On this toy rover an outer beam is held away from the hull by cross-shaped rods, two on each side. Something must fill the rods between hull and beam, so that the beam cannot be pushed inward.

The rod is 4.75 mm across its tips with arms 1.8 mm thick. The clear length between the two faces is 32.2 mm. Each face has a recess 6.2 mm across round the rod, and a groove 4.6 mm wide leads away from it on two opposite sides. One rod a side is filled completely; on the other, other parts take up all but the last 8 mm step. So the filler must work in 8 mm steps, and 1 mm of total play is acceptable. A toothed wheel turns 6.1 mm from the rod's axis. Beside the completely filled rod, along the 8 mm step next to the hull, the edge of a fixed beam is only 4.2 mm from the axis.

Pressing on the side cover sends up to 15 N along the rod. A child pushes the filler on by hand, with less than 20 N, and it should stay where it is put. Volume: 500,000 a year.

One short piece per 8 mm step serves both rods: four fill the first, one finishes the second. Each is 7.8 mm long, so four take 31.2 of the 32.2 mm and leave the permitted 1 mm.

It is a plain ABS tube, injection moulded, 7.4 mm across, 2.4 mm clear of the wheel and 0.5 mm clear of the fixed beam. The cross hole clears the rod by 0.08 mm except at two opposite tips, where it is 0.02 mm tight. Gripping on two tips lets the tube spring slightly oval, so I expect 8 to 15 N to push it on, to be tested. A small cone at the mouth of the plain end leads the rod in, so that end goes on first.

The other end has a recess 5.6 mm across and 0.8 mm deep, which leaves no cone there. The recesses and grooves in the two faces leave only about 4 mm² of the sleeve's end to bear on them, so 15 N presses it there with some 4 MPa, which ABS carries. The mould parts along the axis, and two slides meet in the cross hole.

CAD program (build123d, mm):

```python
"""Sleeve."""

from functools import cache
from math import radians, tan
from build123d import *

U = 8  # stud and hole pitch
GAP = 0.1  # each face stands this far inside the grid
DRAFT = 0.5
LEAN = tan(radians(DRAFT))
THICK = U - 2 * GAP
CBORE_D, CBORE_H = 6.2, 0.8
AXLE_D, ARM = 4.75, 1.8
CROSS_PLAY = 0.08
CROSS_TIGHT = 0.02
GRIP = 2.9  # holes are straight this far either side of the parting
BUSH_D = 7.4
DOWN = (Align.CENTER, Align.CENTER, Align.MAX)
ALONG_X = Rot(0, 90, 0)


def outline(points):
    """A closed outline; a third number is the radius of the arc that leads to that point."""
    with BuildSketch() as shape:
        with BuildLine():
            for a, b in zip(points, [*points[1:], points[0]]):
                RadiusArc(a[:2], b[:2], b[2]) if len(b) > 2 else Line(a[:2], b)
        make_face()
    return shape.sketch


def turned(points, axis=Axis.Z):
    """A solid of revolution from (radius, z) points, or from (x, radius) points about x."""
    with BuildPart() as body:
        with BuildSketch(Plane.XZ if axis == Axis.Z else Plane.XY):
            add(outline(points))
        revolve(axis=axis)
    return body.part


def cross_arm(tips, flanks):
    with BuildSketch() as arm:
        Circle((AXLE_D + tips) / 2)
        Rectangle(U, ARM + flanks, mode=Mode.INTERSECT)
    return arm.sketch


@cache
def cross(play=0, tips=0):
    """The section of a cross axle; that of a hole is larger by the play, and by tips at the two tips on y."""
    with BuildSketch() as section:
        add(cross_arm(play, play))
        add(cross_arm(tips, play), rotation=90)
    return section.sketch


def cross_bore(z0, z1, tips=-CROSS_TIGHT):
    """A cross hole along z, with a lead-in at each end."""
    with BuildPart() as bore:
        with BuildSketch(Plane.XY.offset(z0)):
            add(cross(CROSS_PLAY, tips))
        extrude(amount=z1 - z0)
        flare = (z1 - z0) / 2 - GRIP
        if flare > 0:
            grow = 4 * LEAN * flare + 0.04
            for z, way in ((z0, 1), (z1, -1)):
                extrude(Pos(0, 0, z) * cross(CROSS_PLAY + grow, tips + grow), flare, dir=(0, 0, way), taper=2 * DRAFT)
        add(turned([(0, z0), (1.9, z0), (1.1, z0 + 0.4), (0, z0 + 0.4)]))
        add(turned([(0, z1), (1.9, z1), (1.1, z1 - 0.4), (0, z1 - 0.4)]))
    return bore.part


half = THICK / 2
with BuildPart() as piece:
    Cylinder(BUSH_D / 2, THICK, rotation=(0, 90, 0))
    fillet(piece.edges().filter_by(GeomType.CIRCLE), 0.2)
    add(cross_bore(-half, half), rotation=(0, 90, 0), mode=Mode.SUBTRACT)
    with Locations(Pos(half, 0, 0) * ALONG_X):
        Cylinder(CBORE_D / 2 - 0.3, CBORE_H, align=DOWN, mode=Mode.SUBTRACT)

result = piece.part
```
